This little post hangs under a robot's moving platform and links it to a push rod. It turns in a bearing above and is pinned to a clevis below. All heights are from the clevis pin's axis.
- Clevis: pin 1.5 mm, gap between the leaves 2.6 mm, leaves rounded to 2.3 mm about the pin.
- Platform: underside at 5.5 mm, with a 6.2 mm hole for the post.
- Ball bearing: bore 3 mm, inner ring 4.3 mm outside, from 7.5 to 10.5 mm. Only the inner ring may be clamped.
- An M2.5 nut, 2 mm high, goes on from above, with headroom to 13.5 mm. The post must be held from below while it is tightened.
- The rod pushes with about 2 N, leaning up to 40° from upright.
- 600 a year, for indoor use.

The steps run upward from the pin, all on one axis, so the post is turned from 4 mm brass bar; C360 cuts cleanly at this size.

The body's shoulder at 7.5 mm is 4 mm across, smaller than the inner ring's 4.3 mm, so it can't rub on the rest of the bearing. A 2.98 mm spigot centres the ring. Above it a 1.8 mm relief lets the M2.5 thread run out inside the bearing, and the nut then clamps the ring to the shoulder. The stud ends at 13.2 mm, under the headroom.

Below, two flats are milled to leave a 2.2 mm tongue, with 0.2 mm to each leaf, and a 1.6 mm eye is drilled for the pin. The tongue runs up to 3 mm, beyond the leaves' rounded ends. The 4 mm of body above it carries a fine straight knurl, so that pliers can hold it against the nut.

CAD program (CadQuery, mm):

```python
"""Eye post."""

import math
import cadquery as cq

PLATFORM_TO = 10.5
BEARING_BORE = 3
BEARING_W = 3
POST_D, POST_END, TONGUE_T, TONGUE_TOP, EYE_HOLE = 4, -2.5, 2.2, 3, 1.6
POST_SHOULDER = PLATFORM_TO - BEARING_W
KNURL_TEETH, KNURL_DEPTH = 24, 0.08
POST_THREAD = 2.5
RELIEF_D = 1.8
RELIEF_W = 0.9
SPIGOT_D, SPIGOT_TOP, POST_TOP, POST_CHAMFER = BEARING_BORE - 0.02, PLATFORM_TO - RELIEF_W, PLATFORM_TO + 2.7, 0.2


def make_eye_post():
    r, s, t, c = POST_D / 2, SPIGOT_D / 2, POST_THREAD / 2, POST_CHAMFER
    post = (
        cq.Workplane("XZ")
        .polyline([
            (0, POST_END), (r, POST_END), (r, POST_SHOULDER), (s, POST_SHOULDER),
            (s, SPIGOT_TOP - c), (s - c, SPIGOT_TOP), (RELIEF_D / 2, SPIGOT_TOP),
            (RELIEF_D / 2, PLATFORM_TO), (t, PLATFORM_TO), (t, POST_TOP - c),
            (t - c, POST_TOP), (0, POST_TOP),
        ])
        .close()
        .revolve(360, (0, 0, 0), (0, 1, 0))
    )
    # straight knurl, by which the post is held while its nut is tightened
    knurl = (
        cq.Workplane("XY", origin=(0, 0, TONGUE_TOP))
        .polarArray(r, 0, 360, KNURL_TEETH)
        .polygon(4, KNURL_DEPTH * 1.4 * math.sqrt(2))
        .extrude(POST_SHOULDER - TONGUE_TOP - 0.5)
    )
    # the tongue between the clevis leaves, and its eye
    cheeks = (
        cq.Workplane("XY", origin=(0, 0, POST_END))
        .pushPoints([(side * (TONGUE_T + POST_D) / 2, 0) for side in (-1, 1)])
        .rect(POST_D, POST_D)
        .extrude(TONGUE_TOP - POST_END)
    )
    eye = cq.Workplane("YZ").circle(EYE_HOLE / 2).extrude(POST_D / 2, both=True)
    return post.cut(knurl).cut(cheeks).cut(eye)


result = make_eye_post()
```
